The air valve of a diaphragm pump slides on this plate, which lies on the floor of a pocket 36 mm deep in an aluminium housing. 5,000 a year. Datum: centre of the pilot ports; x is the sliding direction.

- A plastic cup, a ring 25 mm inside and 32 outside, rests at x = −5.5 or +5.5, y = 25.5. Inside it is exhaust, outside is supply. At each end of travel it must join one side's port to the exhaust and leave the other side's open.
- Each side's port passes at least as much as a 13 mm hole.
- A pilot block slides ±4 mm over 4 mm ports at x = 0 and ±8.
- M5 screws at (±13, −12) and (0, 48.5).
- Floor: x ±20 up to y = 8, ±23.5 from 13 to 41, ±9.5 at the back; y from −18.5 to 55.5.
- The cup presses with up to 643 N. No port may leak to another beneath. Unoiled, damp air.

Damp air and a rubbing seal call for stainless steel, 304. The outline and ports are laser cut, and both faces are ground flat.

The cup's two end positions draw the ports. The exhaust port is the lens that lies inside the cup's bore in both positions. Each side port is the crescent inside the bore at one end of travel and outside the cup at the other. That gives about 155 mm² a side, against 133 for a 13 mm hole. The webs between them are 3.5 mm, as wide as the cup's rim.

Underneath, a groove 2 mm wide and 1.6 mm deep runs round every port for a moulded rubber web 2 mm high, squeezed 20%. The groove is in the plate because a 2 mm cutter cannot reach the floor of a 36 mm deep pocket. A thickness of 3.8 mm leaves 2.2 mm over the groove, to keep the sliding face flat.

The part in CadQuery (millimetres):

```python
"""Valve plate."""

import math
import cadquery as cq

M5_CLEAR = 5.5
VALVE_Y = 25.5
VALVE_PLATE_T = 3.8
PLATE_SEAL_FITTED = 1.6
SEAL_GROOVE = 2
PLATE_SCREWS = [(-13, -12), (13, -12), (0, 48.5)]
VALVE_PLATE = [(19.5, -18, 4), (19.5, 8, 4), (23, 13, 4), (23, 41, 5), (9, 55, 5)]
CUP_R = 16
CUP_BORE_R = 12.5
VALVE_SHIFT = 5.5
SEAL_R = (CUP_R + CUP_BORE_R) / 2
SEAL_CROSSING = VALVE_Y - math.sqrt(SEAL_R**2 - VALVE_SHIFT**2)
PILOT_PORT = 4
PILOT_PITCH = 8


def outline(corners, height):
    """A plate with corners (u, v, radius)."""
    body = cq.Workplane("XY").polyline([corner[:2] for corner in corners]).close().extrude(height)
    for u, v, radius in corners:
        body = body.edges(cq.selectors.NearestToPointSelector((u, v, height / 2))).fillet(radius)
    return body


def both_sides(corners):
    return corners + [(-u, *rest) for u, *rest in corners[::-1]]


PILOT_PORTS = [(k * PILOT_PITCH, 0) for k in (-1, 0, 1)]


def valve_ports(height):
    """The lens-shaped exhaust port, and the curved port on each side of it."""
    tip = math.sqrt(CUP_BORE_R**2 - VALVE_SHIFT**2)
    lens = (
        cq.Workplane("XY", origin=(0, VALVE_Y, 0))
        .moveTo(0, -tip)
        .threePointArc((CUP_BORE_R - VALVE_SHIFT, 0), (0, tip))
        .threePointArc((VALVE_SHIFT - CUP_BORE_R, 0), (0, -tip))
        .close()
        .extrude(height)
        .edges("|Z").fillet(3)
    )
    # where the bore's circle crosses the cup's outer edge at the other end of its travel
    x = (CUP_R**2 - CUP_BORE_R**2) / (4 * VALVE_SHIFT)
    y = math.sqrt(CUP_R**2 - (x + VALVE_SHIFT)**2)
    curved = (
        cq.Workplane("XY", origin=(0, VALVE_Y, 0))
        .moveTo(x, -y)
        .threePointArc((VALVE_SHIFT + CUP_BORE_R, 0), (x, y))
        .threePointArc((CUP_R - VALVE_SHIFT, 0), (x, -y))
        .close()
        .extrude(height)
        .edges("|Z").fillet(1.8)
    )
    return lens.union(curved).union(curved.mirror("YZ"))


def seal_track(width, height):
    """Two rings round the main ports, tied to a ladder round the pilot's."""
    track = (
        cq.Workplane("XY")
        .rect(3 * PILOT_PITCH + width, PILOT_PITCH + width)
        .extrude(height)
        .edges("|Z").fillet(width / 2)
    )
    windows = (
        cq.Workplane("XY")
        .pushPoints(PILOT_PORTS)
        .rect(PILOT_PITCH - width, PILOT_PITCH - width)
        .extrude(height)
    )
    stem = cq.Workplane("XY", origin=(0, PILOT_PITCH / 2, 0)).box(
        width, SEAL_CROSSING - PILOT_PITCH / 2, height, centered=(True, False, False)
    )
    track = track.cut(windows).union(stem)
    for x in (-VALVE_SHIFT, VALVE_SHIFT):
        ring = (
            cq.Workplane("XY", origin=(x, VALVE_Y, 0))
            .circle(SEAL_R + width / 2)
            .circle(SEAL_R - width / 2)
            .extrude(height)
        )
        track = track.union(ring)
    return track


plate = (
    outline(both_sides(VALVE_PLATE), VALVE_PLATE_T)
    .cut(valve_ports(VALVE_PLATE_T))
    .faces(">Z").workplane(origin=(0, 0, 0))
    .pushPoints(PILOT_PORTS).hole(PILOT_PORT)
    .faces(">Z").workplane(origin=(0, 0, 0))
    .pushPoints(PLATE_SCREWS).hole(M5_CLEAR)
    .cut(seal_track(SEAL_GROOVE, PLATE_SEAL_FITTED))  # so fine a cutter cannot reach the pocket's floor, so the seal's groove is in the plate
)

result = plate
```
